This plate lies on the dry side of a fuel pump's diaphragm and passes the main spring's force to it. Datum: the plate's underside, on the pull rod's axis.

- Rod: a 3.7 mm tail passes through; a 10 mm shoulder bears on top. Riveting below clamps the stack.
- Under it: the cloth side of a 1.25 mm diaphragm, squeezed to 1 mm against a second plate 42 mm across.
- Main spring: 28 mm inside, 33 mm outside, 90 to 133 N. It must stay centred.
- Outside the plate, the diaphragm forms a free loop out to a rounded clamping edge near 69 mm across. Fuel at up to 52 kPa pushes the loop up, and the plate should support its inner part without cutting the cloth.
- Plate and rod travel 11 mm, in a casting 60 mm across at its narrowest. The loop has to fit between.
- Damp outside air reaches the room above.
- 30,000 a year, -40 to 120 °C.

Cloth that flexes against an edge wears through, so the rim decides the shape. The plate is 53 mm across. Its outer zone dips about 1 mm and then curls up on a 2.8 mm radius, so the loop rolls on a smooth curve. That leaves 3.5 mm a side to the casting for the loop.

The spring stands on a flat ring. Inside it, a pressed rib rises 1.1 mm above the flat; its foot is 27.4 mm across, in the spring's 28 mm bore, and centres the coils without an extra piece. The middle is flat again for the rod's shoulder, with a 3.8 mm hole for the tail.

All of this is shallow, so one draw in 1.52 mm DC01 sheet makes it. I tumble the edges smooth for the cloth's sake, and zinc plate it, as the room above is vented to damp air.

CAD program (FreeCAD, mm):

```python
"""Upper plate."""

from math import copysign, sin, tan

import FreeCAD as App
import Part
from FreeCAD import Vector

PLATE_T = 1.52
TAIL_HOLE = 3.8
UPPER_PLATE = [(0, 0), (8.6, 0, 2.6), (10.8, 1.3, 1.2), (13, 0, 2.6), (20.2, 0, 2), (26.5, -2.3, 2.8),
               (26.5, 2)]  # its rib centres the spring, its rim backs the loop


def spot(corner):
    """The corner's place in the XZ plane."""
    return Vector(corner[0], 0, corner[1])


def profile(outline):
    """The closed outline, each corner rounded by its own radius."""
    edges = []
    first = last = spot(outline[0])
    for before, corner, after in zip(outline, outline[1:], outline[2:] + outline[:1]):
        point = spot(corner)
        radius = sum(corner[2:])
        if radius:
            a = (spot(before) - point).normalize()
            b = (spot(after) - point).normalize()
            half = a.getAngle(b) / 2
            setback = radius / tan(half)
            start, end = point + a * setback, point + b * setback
            middle = point + (a + b).normalize() * (radius / sin(half) - radius)
            edges.append(Part.LineSegment(last, start).toShape())
            edges.append(Part.Arc(start, middle, end).toShape())
            last = end
        else:
            edges.append(Part.LineSegment(last, point).toShape())
            last = point
    edges.append(Part.LineSegment(last, first).toShape())
    return Part.Face(Part.Wire(edges))


def beside(line, gap):
    """The same rounded line, gap to its left."""
    ways = [(spot(b) - spot(a)).normalize() for a, b in zip(line, line[1:])]
    moved = []
    for point, a, b in zip(line, ways[:1] + ways, ways + ways[-1:]):
        left = Vector(0, -1, 0).cross(a + b)
        place = spot(point) + left * (gap / (1 + a.dot(b)))
        moved.append((place.x, place.z, *(r - gap * copysign(1, -a.cross(b).y) for r in point[2:])))
    return moved


def sheet(line, thickness):
    """The section of a sheet that lies to the left of the line."""
    return profile(line + beside(line, thickness)[::-1])


plate = sheet(UPPER_PLATE, PLATE_T).revolve(Vector(0, 0, 0), Vector(0, 0, 1), 360)
hole = Part.makeCylinder(TAIL_HOLE / 2, 4 * PLATE_T, Vector(0, 0, -2 * PLATE_T))

result = plate.cut(hole).removeSplitter()
Part.show(result)
```
